- A robot car reads the colour of the floor with a white lamp and a light sensor. This part keeps the lamp's light from reaching the sensor except by way of the floor, and off the car's red shell.
- Datum: the inner face of the shell's floor, z = 0, at the middle of its window.
- Lamp and sensor hang under a circuit board whose underside is at z = 5.7 mm, at y = +2.3 and -2.3 mm. The lamp is 2 × 1.25 × 0.8 mm.
- The shell's floor is 1.8 mm thick. Its window is 6.8 × 14.0 mm at the inner face and 7.0 × 14.2 mm at the outer, with corners rounded to 1.2 and 1.3 mm.
- Nothing may stand out below the shell. The ground is 9 mm below it.
- The board goes in afterwards and can press on the part.
- No load but handling; 5,000 a year.

Stray light is the whole problem, so the part is black ABS and fills the height from the board to the shell's outer face, 7.5 mm, with 0.15 mm over.

It is a small box, 6.4 × 13.6 mm at the top, with 1.1 mm walls. A partition of the same thickness makes two rooms, one for the lamp and one for the sensor. It ends level with the floor's inner face. Below that the two rooms open into one mouth, through which both look at the same patch of ground.

About 0.15 mm is left round it in the window, and the lower end tapers so that it drops in easily. Two lugs, 1.2 mm thick, rest on the shell's floor, and the circuit board holds them down, so it needs no screw or glue. For that the top stands at z = 5.85 mm, 0.15 mm higher than the board's underside, and board and floor bend by that little. If it ended just where the board begins, at z = 5.7 mm, a hood moulded 0.1 mm low would lie loose and leave a slit of 0.1 mm over the partition, between lamp and sensor. As it is, the board still presses on such a hood, by 0.05 mm.

Parted under the lugs, the injection mould opens straight, with no slides.

CAD program (CadQuery, mm):

```python
"""Colour hood. Keeps the lamp's light off the red shell, and out of the sensor unless it comes from the floor.
Its lugs lie on z = 0, on the shell's floor, and the drive board holds it down"""

from math import radians, tan
import cadquery as cq

DRAFT = 0.6  # degrees; the lower end's outside has 6, and the mouth none
SLOPE = tan(radians(DRAFT))
FLOOR = 1.8
BOSS_H = 7.5
HOOD_L, HOOD_W, HOOD_WALL, HOOD_LUG = 6.4, 13.6, 1.1, (3, 1.6, 1.2)
HOOD_PRESS = 0.15  # the top stands this much too high, so that the board presses on a hood moulded low too


def rib(length, width, height):
    """A drafted wall on z = 0; length and width hold at its top."""
    grow = 2 * height * SLOPE
    return cq.Workplane("XY").rect(length + grow, width + grow).extrude(height, taper=DRAFT)


def rounded_rect(length, width, radius):
    return cq.Sketch().rect(length, width).vertices().fillet(radius)


height = BOSS_H - FLOOR + HOOD_PRESS
grow, room = 2 * height * SLOPE, (HOOD_W - 3 * HOOD_WALL) / 2

outline = rounded_rect(HOOD_L + grow, HOOD_W + grow, 1.2)
upper = cq.Workplane("XY").placeSketch(outline).extrude(height, taper=DRAFT)
lower = cq.Workplane("XY").placeSketch(outline).extrude(-FLOOR, taper=6)
lugs = rib(HOOD_LUG[0], HOOD_W + 2 * HOOD_LUG[1], HOOD_LUG[2])

rooms = (
    cq.Workplane("XY", origin=(0, 0, height))
    .rarray(1, room + HOOD_WALL, 1, 2)
    .placeSketch(rounded_rect(HOOD_L - 2 * HOOD_WALL, room, 0.4))
    .extrude(-height, taper=DRAFT)
)
mouth = (
    cq.Workplane("XY")
    .placeSketch(
        rounded_rect(HOOD_L - 2 * HOOD_WALL - grow, HOOD_W - 2 * HOOD_WALL - grow, 0.4 - grow / 2)
    )
    .extrude(-FLOOR)
)

result = upper.union(lower).union(lugs).cut(rooms).cut(mouth)
```
